Design the piece that holds camera and lamps in the nose of an underwater boat. Datum: the lens axis, and the plane of three bosses in the hull; x to port, y up, mm.
- Bosses: 5.4 across, on radius 28.5 at 90, 215 and 325 degrees, for 2.2 screws driven from behind.
- Lamp board: its back 5 ahead of the bosses; three 1.7 screws on radius 18.1 at 120, 192 and 336 degrees.
- Camera: lens barrel 14; board front 10 behind the bosses; two 1.7 screws, in 1.9 holes in its board, at (-9.5, -9.5) and (9.5, 9.5).
- Two 1 mm lamp leads run aft at (15.5, 3.2), 2.5 apart, and must not tug on their solder.
- Room: a 65 circle, 58 between two stops at the sides.
- The lens must be centred without adjustment. Yearly need: 3,000.

Posts on both faces and a centring feature make this a moulding, in ABS. The base is a 2 mm plate, 62 mm across, with flats 57 mm apart that pass the side stops.

Screws in clearance holes don't centre a lens. A low ring on the front, 51.4 mm across, therefore fits between the three bosses with 0.1 mm to each. The plate can still stray 0.2 mm toward the gap between two bosses, and the camera 0.1 mm more on its own screws, so the lens lies within 0.3 mm of the axis. The uneven boss angles let the plate go in one way only.

Three posts, 5 mm high, carry the lamp board ahead of the plate. Two bosses, 8 mm long, carry the camera behind it, and the barrel passes a 14.4 mm hole.

The lamp leads go through a slot to port. Beside it a tab of 3.5 x 1.6 mm stands 7 mm aft, and the leads are tied to it, so a pull ends there. A second slot lies below the lens.

The part in build123d (millimetres):

```python
"""Camera carrier. Z points forward; the back of the plate is at z = 0, and its front, which meets the hull's bosses, at z = 2.

Names that end in _Y hold distances aft of the boat's nose.
"""

import math
from build123d import *

BASE = (Align.CENTER, Align.CENTER, Align.MIN)
TOP = (Align.CENTER, Align.CENTER, Align.MAX)
STOP_X = 29  # the side stops, from the lens axis
LAMP_BOARD_Y = 12  # its back
LAMP_SCREW_R = 18.1
LAMP_SCREW_ANGLES = (120, 192, 336)
LAMP_LEAD_AT = (15.5, 3.2)
TAB_SIZE = (3.5, 1.6, 7)  # behind the carrier; the lamp leads are tied to it
SMALL_PILOT = 1.35
CARRIER_Y = 19  # its back
CARRIER_T = 2
CARRIER_R = 31
CARRIER_FLAT = STOP_X - 0.5  # passes the side stops
CARRIER_SCREW_R = 28.5
CARRIER_SCREW_ANGLES = (90, 215, 325)  # uneven, so that it fits one way only
CARRIER_SCREW_D = 2.2
CARRIER_BOSS_D = 5.4
CARRIER_SLOT_R, CARRIER_SLOT_W = 10.2, 7.6
LENS_D = 14  # barrel of an M12 x 0.5 board lens
CAMERA_Y = 27  # front of its board
CAMERA_SCREWS = ((-9.5, -9.5), (9.5, 9.5))


def polar(r, angle):
    return r * math.cos(math.radians(angle)), r * math.sin(math.radians(angle))


posts = [polar(LAMP_SCREW_R, a) for a in LAMP_SCREW_ANGLES]
post_top, boss_l = CARRIER_Y - LAMP_BOARD_Y, CAMERA_Y - CARRIER_Y
pilot_r = CARRIER_SCREW_R - CARRIER_BOSS_D / 2 - 0.1
with BuildPart() as carrier:
    with BuildSketch():
        Circle(CARRIER_R)
        Rectangle(2 * CARRIER_FLAT, 2 * CARRIER_R + 1, mode=Mode.INTERSECT)
        Circle(LENS_D / 2 + 0.2, mode=Mode.SUBTRACT)
        with Locations([polar(CARRIER_SCREW_R, a) for a in CARRIER_SCREW_ANGLES]):
            Circle(CARRIER_SCREW_D / 2 + 0.2, mode=Mode.SUBTRACT)
        with Locations((CARRIER_SLOT_R + 4, 0)):  # the lamp leads pass here
            RectangleRounded(8, CARRIER_SLOT_W, 1, mode=Mode.SUBTRACT)
        with Locations((0, -CARRIER_SLOT_R - 2)):
            RectangleRounded(CARRIER_SLOT_W, 4, 1, mode=Mode.SUBTRACT)
    extrude(amount=CARRIER_T)
    # Pilot ring that centres the lens between the hull's bosses
    with BuildSketch(Plane.XZ):
        Polygon((pilot_r - 1.4, CARRIER_T), (pilot_r, CARRIER_T), (pilot_r - 0.03, CARRIER_T + 1.6), (pilot_r - 0.35, CARRIER_T + 2), (pilot_r - 1.3, CARRIER_T + 2), align=None)
    revolve(axis=Axis.Z)
    with Locations([(*p, CARRIER_T) for p in posts]):
        Cone(2, 1.9, post_top - CARRIER_T, align=BASE)
        Cone(SMALL_PILOT / 2 - 0.02, SMALL_PILOT / 2 + 0.03, post_top - CARRIER_T, align=BASE, mode=Mode.SUBTRACT)
    with Locations(*CAMERA_SCREWS):
        Cone(1.9, 2.05, boss_l, align=TOP)
        Cone(SMALL_PILOT / 2 + 0.04, SMALL_PILOT / 2 - 0.04, boss_l, align=TOP, mode=Mode.SUBTRACT)
    with BuildSketch():
        with Locations((LAMP_LEAD_AT[0], CARRIER_SLOT_W / 2)):
            Rectangle(*TAB_SIZE[:2], align=(Align.CENTER, Align.MIN))
    extrude(amount=-TAB_SIZE[2], taper=0.6)

result = carrier.part
```
